A sprung safety lever on our catapult keeps the release hook blocked until an aircraft is aboard. It must always swing freely, however hard its bolt is tightened. You're designing what it turns on.

The lever is 4 mm hardened steel plate with a 10.2 mm pivot hole in a 20 mm round boss. It swings 3.5° beside an aluminium side plate, which it mustn't rub. An M6 bolt comes out of that plate, square to it. On its outer end sit an 18 mm washer and a lock nut.

In use the lever's spring pulls with about 13 N. If somebody hauls on the blocked release, about 1,150 N reaches the lever. The side plates should take that, but the pivot has to survive it. Expect snow, ice and no oil. 40 a year.

The bolt should clamp the bush and never the lever. So the bush is a top hat, turned from 303 stainless, that fills the space between side plate and washer.

Its journal is 10 mm in diameter for the 10.2 mm hole, and 4.3 mm long for the 4 mm lever. The 0.3 mm left over stays free however tight the nut is. The 18 mm washer overlaps the hole and keeps the lever on.

A flange 20 mm across and 1.5 mm thick holds the lever off the aluminium and backs the whole of its boss. The bore is 6.2 mm for the M6 bolt.

If all 1,150 N came on the journal, the pressure would be 1,150 / (10 × 4) = 29 N/mm², which this steel carries easily. Stainless also needs no coating that could wear off a dry pivot.

The part in CadQuery (millimetres):

```python
"""Interlock bush."""

import cadquery as cq

BOLT_HOLE = 6.2
PIVOT_D = 10
LOCK_BOSS = 10
LOCK_BUSH_FLANGE, LOCK_BUSH_LENGTH = 1.5, 5.8

bore = BOLT_HOLE
flange_d = 2 * LOCK_BOSS
flange = LOCK_BUSH_FLANGE
d = PIVOT_D
length = LOCK_BUSH_LENGTH

bush = (
    cq.Workplane("XY")
    .circle(flange_d / 2)
    .circle(bore / 2)
    .extrude(flange)
    .union(cq.Workplane("XY").circle(d / 2).circle(bore / 2).extrude(length))
)

result = bush
```
